Hang a 36 mm motor from this part, so that its body sits down inside a steel block. The motor's top face is the datum: it has a boss 13 mm wide and 3 high, and two M3 holes 12.5 mm either side of the axis. The block's top lies 16.1 mm lower, with three M4 threads at radius 27 mm, 120 degrees apart; one is square to the line of the M3 holes. Down to 10.5 mm below the datum everything must stay within radius 21.5 mm, because a seal surrounds it. An unmatched tube in the rotor pulls 73 N sideways, 14 mm above the datum, turning at 7,000 rpm. The yearly number is 20,000.

A turned or cast bracket would need machining at both levels. A progressive die makes this one from 1.52 mm DC01 strip, which bends without cracking; zinc plating follows.

A disc 33 mm across takes the motor, with a 13.2 mm hole for the boss and two 3.4 mm holes. Three arms, 14 mm wide, run out, bend down just outside the motor and turn out again as feet with 4.6 mm holes. The legs' inner faces are 18.5 mm from the axis, 0.5 mm off the motor. Their outer corners reach radius 21.2, inside the seal.

The 73 N acts 30 mm above the feet: 2,190 N mm, or about 76 N in the worst leg. From leg to screw head a foot spans about 3.7 mm, so it bends with 280 N mm, or 52 MPa in a 14 x 1.52 mm section. The disc bends more between the two motor screws, so a run with an unmatched tube must prove the part.

The part in CadQuery (millimetres):

```python
"""Motor plate. Z points up along the motor's axis; the datum, the motor's top face, lies at Z = 53."""

from math import cos, radians, sin
import cadquery as cq

CLEAR_D = 3.4
MOTOR_Z = 53
MOTOR_BOSS = 13
MOTOR_HOLES = [(0, 12.5), (0, -12.5)]
MOUNT_R = 27
MOUNT_H = 10
MOUNT_Z = 11
ARMS = (60, 180, 300)
MOUNTS = [(MOUNT_R * cos(radians(a)), MOUNT_R * sin(radians(a))) for a in ARMS]
STUD_CLEAR = 4.6
BALLAST_T = 15.88
BALLAST_Z = MOUNT_Z + MOUNT_H
PLATE_T, PLATE_R, PLATE_Z, ARM_W, ARM_R, BEND_R = 1.52, 16.5, BALLAST_Z + BALLAST_T, 14, 18.5, 1.5

t, top, leg = PLATE_T, MOTOR_Z + PLATE_T, ARM_R + PLATE_T

arm = (
    cq.Workplane("XZ")
    .polyline([
        (0, MOTOR_Z), (ARM_R, MOTOR_Z), (ARM_R, PLATE_Z), (MOUNT_R, PLATE_Z),
        (MOUNT_R, PLATE_Z + t), (leg, PLATE_Z + t), (leg, top), (0, top),
    ])
    .close()
    .extrude(ARM_W / 2, both=True)
)
for x, z, radius in [
    (ARM_R, MOTOR_Z, BEND_R),
    (ARM_R, PLATE_Z, BEND_R + t),
    (leg, PLATE_Z + t, BEND_R),
    (leg, top, BEND_R + t),
]:
    arm = arm.edges(cq.selectors.NearestToPointSelector((x, 0, z))).fillet(radius)
arm = arm.union(cq.Workplane("XY", origin=(MOUNT_R, 0, PLATE_Z)).circle(ARM_W / 2).extrude(t))

plate = cq.Workplane("XY", origin=(0, 0, MOTOR_Z)).circle(PLATE_R).extrude(t)
for a in ARMS:
    plate = plate.union(arm.rotate((0, 0, 0), (0, 0, 1), a))

holes = (
    cq.Workplane("XY", origin=(0, 0, PLATE_Z))
    .circle((MOTOR_BOSS + 0.2) / 2)
    .pushPoints(MOTOR_HOLES).circle(CLEAR_D / 2)
    .pushPoints(MOUNTS).circle(STUD_CLEAR / 2)
    .extrude(top - PLATE_Z)
)

result = plate.cut(holes)
```
